A fixed plastic wall divides an air chamber in two, and this seal closes the gap all round it against 6 bar, 1,500 a year. From the shaft axis and mid-height, the seal touches a turning hub at 4.45 mm radius, the chamber wall at 10 mm, and floor and roof at ±6 mm, with 1.5 mm radii in the outer corners; beyond ±5.5 mm the hub goes over into soft rubber cuffs that flare to 4.94 mm radius. It sits in a groove round the wall, 1.4 mm wide at mid-height and 1.6 mm at the ends, whose floor is a web from 5.5 to 8.95 mm radius and ±4.95 mm high with 0.5 mm corners, and it must add little drag, as the hub has to start turning at 1.5 bar.

Hub, wall, floor and roof need one unbroken line of contact, so the seal is a closed frame that stretches over the plastic wall into its groove. It is nitrile of 50 Shore A, soft enough to seal with a light squeeze.

The frame stands 0.15 mm past every face it meets. Its legs are 1.2 mm deep from the groove's floor, so the squeeze is about 12%. At 1.1 mm thick it drops into the 1.4 mm groove without being pinched.

The outer edges have 0.45 mm radii, which leave a crown 0.2 mm wide and keep friction on the hub low. The outer corners follow the chamber's radius; the inner ones have 0.8 mm, to run over onto the flared cuffs.

It is compression moulded and parted at one flat side, so the flash lies away from the sealing bead.

The model, in FreeCAD:

```python
"""Stopper seal. A nitrile frame whose bead seals against hub, floor, wall and roof."""

import math

import FreeCAD as App
import Part
from FreeCAD import Vector

CHAMBER_D, CHAMBER_H, CHAMBER_CORNER = 20, 12, 1.5
HUB_D = 8.9
SQUEEZE = 0.15
SEAL_T = 1.1
SEAL_W = 1.2
SEAL_CORNER = 0.8
SEAL_BEAD = 0.45
WEB_CORNER = 0.5


def rounded_rectangle(inner, outer, height, inner_corner, outer_corner):
    """A face on the XZ plane from x = inner to x = outer, centred on z = 0."""
    z = height / 2
    corners = [
        (inner + inner_corner, -z + inner_corner, inner_corner, 180),
        (outer - outer_corner, -z + outer_corner, outer_corner, 270),
        (outer - outer_corner, z - outer_corner, outer_corner, 0),
        (inner + inner_corner, z - inner_corner, inner_corner, 90),
    ]
    arcs = []
    for cx, cz, r, start in corners:
        angles = [math.radians(start + a) for a in (0, 45, 90)]
        arcs.append([Vector(cx + r * math.cos(a), 0, cz + r * math.sin(a)) for a in angles])
    edges = []
    for i, points in enumerate(arcs):
        edges.append(Part.Arc(*points).toShape())
        edges.append(Part.LineSegment(points[2], arcs[(i + 1) % 4][0]).toShape())
    return Part.Face(Part.Wire(edges))


def stopper_web():
    """The stopper's section at the floor of its groove, which is also the opening of its seal."""
    inner, outer = HUB_D / 2 - SQUEEZE + SEAL_W, CHAMBER_D / 2 + SQUEEZE - SEAL_W
    return rounded_rectangle(inner, outer, CHAMBER_H + 2 * (SQUEEZE - SEAL_W), WEB_CORNER, WEB_CORNER)


frame = rounded_rectangle(
    HUB_D / 2 - SQUEEZE,
    CHAMBER_D / 2 + SQUEEZE,
    CHAMBER_H + 2 * SQUEEZE,
    SEAL_CORNER,
    CHAMBER_CORNER + SQUEEZE,
)
seal = frame.translated(Vector(0, -SEAL_T / 2, 0)).extrude(Vector(0, SEAL_T, 0))
rims = [e for e in seal.Edges if abs(abs(e.CenterOfMass.y) - SEAL_T / 2) < 1e-4]
seal = seal.makeFillet(SEAL_BEAD, rims)
opening = stopper_web().translated(Vector(0, -SEAL_T, 0)).extrude(Vector(0, 2 * SEAL_T, 0))
seal = seal.cut(opening)

result = seal
Part.show(result)
```
